Design the plate that closes the upper end of a launcher's rail and carries what is fixed there. Measure from the rail's axis, x across and z up. The rail is a 50.8 mm square aluminium tube standing on its corner. Behind the plate two rubber buffers, 30 mm across with M8 studs, sit at x = ±34, z = 27. A 20 mm axle lies across its front face at z = 0, with M6 cross threads at x = ±47; pulleys at x = ±104 press it rearward with 1,200 N each. A 6 mm guy rope is tied on at x = 0, z = -53 and pulls rearward with up to 2,300 N. The pulleys' fittings begin at x = ±80. One is needed per launcher, 100 a year.

Everything here meets one plane, so a flat plate does the job: 8 mm 6061-T6, laser-cut with all its holes and welded to the rail's end.

The plate is 120 mm wide, which leaves 20 mm to the pulley fittings on each side. The axle bears near its edges, 24 mm outside the rail's corner. That bends the section through the buffer hole to 1,200 × 24 / 708 mm³ = 41 MPa, with the pull of the axle screws on top.

The guy's tongue is the harder case. Its hole sits 17 mm below the rail's lower corner, where the tongue is 52 mm wide: 2,300 × 17 / 559 mm³ = 70 MPa. This is beside a weld, so I keep the full 8 mm there.

The guy hole is 10 mm for the 6 mm rope, with 10 mm of metal below it. The rope is tied round the tongue's lower end and bends over the hole's rims and that end's edges under up to 2,300 N; left sharp from the laser, they can cut it. So both rims and both edges of that end get a smooth 2 mm radius after cutting. Along the tongue's sides it ends 10 mm above the hole's centre, 7 mm short of the rail, so the section at the weld stays whole. The buffer holes are 9 mm and the axle-screw holes 6.6 mm. All outer corners have a 5 mm radius.

The model, in OpenSCAD:

```openscad
// Head plate, drawn flat: the brief's z is y here, and z runs through the thickness. The origin lies on the rail's axis.

$fn = 96;
eps = 0.01;

PLATE = 8;
GUY_HOLE = 10;
HEAD_EYE_Z = -53;
ROPE_EDGE = 2;  // radius of the edges that the guy rope bends over
BUFFER_X = 34;
BUFFER_Z = 27;
AXLE_SCREW_X = 47;
CORNER = 5;
TONGUE_TOP = HEAD_EYE_Z + GUY_HOLE;

// A whole outline from its right half, which runs upward.
function symmetric(half) = concat(
    half,
    [for (i = [len(half) - 1:-1:0]) if (half[i][0] != 0) [-half[i][0], half[i][1]]]
);

module outline() {
    offset(r = -CORNER) offset(r = 2 * CORNER) offset(delta = -CORNER)
        polygon(symmetric([[12, HEAD_EYE_Z - 15], [36, -14], [60, -14], [60, 38], [38, 62], [20, 48], [0, 68]]));
}

// Everything below the height y, in the plane of the outline.
module below(y) {
    translate([-100, y - 100]) square([200, 100]);
}

module head() {
    linear_extrude(PLATE)
        difference() {
            outline();
            below(TONGUE_TOP);
        }
}

// The tongue's end is rounded by itself, as the radius would otherwise run on round the whole outline, also where the axle bears.
module tongue() {
    hull()
        for (i = [0:24]) {
            a = i * 90 / 24;
            z = ROPE_EDGE * (1 - sin(a));
            translate([0, 0, z])
                linear_extrude(PLATE - 2 * z)
                    intersection() {
                        offset(delta = -ROPE_EDGE * (1 - cos(a))) outline();
                        below(TONGUE_TOP + eps);
                    }
        }
}

// The guy rope's hole, which widens to both faces round the rims' radius.
module guy_hole() {
    rotate_extrude()
        difference() {
            translate([0, -eps]) square([GUY_HOLE / 2 + ROPE_EDGE, PLATE + 2 * eps]);
            hull()
                for (z = [ROPE_EDGE, PLATE - ROPE_EDGE])
                    translate([GUY_HOLE / 2 + ROPE_EDGE, z]) circle(ROPE_EDGE);
        }
}

module hole(d) {
    translate([0, 0, -eps]) cylinder(d = d, h = PLATE + 2 * eps);
}

difference() {
    union() {
        head();
        tongue();
    }
    translate([0, HEAD_EYE_Z, 0]) guy_hole();
    for (side = [-1, 1]) {
        translate([side * BUFFER_X, BUFFER_Z, 0]) hole(9);
        translate([side * AXLE_SCREW_X, 0, 0]) hole(6.6);
    }
}
```
